- Links a robotic mower's floating shell to one of four sprung posts, and carries the chassis when the mower is lifted by its shell.
- Heights are over the lawn, on the post's axis.
- Inside: an acetal plunger, 20 mm across and 12 high, closed round a ball at z 155. At rest it spans z 149 to 161, under a shell tube of 20.3 mm. The socket must rise 4 mm freely before it picks the plunger up.
- Below: the post's neck is 7.5 mm and leans up to 16° about the ball. The post, up to 14.4 mm across, has to pass through in assembly. Keep above z 139.
- Above: two shell bosses, 9.6 mm across with 4 mm holes, 19 mm either side, ending at z 152.
- Load: 190 N, the whole 6.5 kg chassis snatched at three times its weight on one post.
- Damp and dust; 80,000 a year.

The floor is what keeps the chassis from falling, so I start there. It lies at z 145, 4 mm under the resting plunger, and is 2.5 mm thick. Its 15 mm hole lets the post through and clears the leaning neck, yet leaves a ring under the plunger. Tearing that ring out means shearing π × 20 × 2.5 = 157 mm²: 1.2 MPa at 190 N.

Two ears, 3 mm thick and 13 mm wide, take 4.8 mm screws. Each ear carries 95 N about 6.3 mm from the barrel, which bends it to 31 MPa. PA6 stands that for a snatch, and it is tough rather than brittle. It also runs well against acetal.

The bore is 0.16 mm wider than the plunger at the floor and opens upward by 0.5° for the mould. It ends at z 163, so its mouth slips 2 mm over the shell's tube and centres the socket before the screws go in.

The part in OpenSCAD (millimetres):

```openscad
// Post socket. The plunger slides in it by the lift; then the floor takes the chassis along.

$fn = 96;

LIFT = 4;  // the shell rises so far at each post before it takes the chassis along
DRAFT = 1;
SOCKET_CLEAR = 5.2;
POST_BALL_Z = 155;
PLUNGER_D = 20;
PLUNGER_H = 12;
PLUNGER_TOP_Z = POST_BALL_Z + PLUNGER_H / 2;
SOCKET_FLOOR_Z = POST_BALL_Z - PLUNGER_H / 2 - LIFT;
SOCKET_WALL = 2.5;
SOCKET_HOLE = 15;
SOCKET_EAR_Z = 149;
SOCKET_EAR_T = 3;
SOCKET_SCREWS = 19;
eps = 0.01;

function lean(height, angle = DRAFT) = height * tan(angle);

bore = PLUNGER_D / 2 + 0.08;
under = SOCKET_FLOOR_Z - SOCKET_WALL;
top = PLUNGER_TOP_Z + 2;
wide = bore + lean(top - SOCKET_FLOOR_Z, 0.5);
outer = bore + SOCKET_WALL + 0.15;

module ears() {
    translate([0, 0, SOCKET_EAR_Z])
        linear_extrude(SOCKET_EAR_T)
            difference() {
                hull()
                    for (side = [-1, 1])
                        translate([side * (SOCKET_SCREWS - 1), 0]) circle(d = 13);
                for (side = [-1, 1])
                    translate([side * SOCKET_SCREWS, 0]) circle(d = SOCKET_CLEAR);
            }
}

// The round body, widest at the underside of the ears and narrowing both ways.
module body() {
    rotate_extrude()
        polygon([
            [0, under],
            [outer - lean(SOCKET_EAR_Z - under), under],
            [outer, SOCKET_EAR_Z],
            [outer - lean(top - SOCKET_EAR_Z), top],
            [0, top]
        ]);
}

// The plunger's bore and the hole through the floor, both flared at their mouths.
module cavity() {
    rotate_extrude()
        polygon([
            [0, top + eps],
            [wide + 0.5, top + eps],
            [wide + 0.5, top],
            [wide, top - 0.6],
            [bore, SOCKET_FLOOR_Z],
            [SOCKET_HOLE / 2, SOCKET_FLOOR_Z],
            [SOCKET_HOLE / 2 + 0.6, under],
            [SOCKET_HOLE / 2 + 0.6, under - eps],
            [0, under - eps]
        ]);
}

difference() {
    union() {
        ears();
        body();
    }
    cavity();
}
```
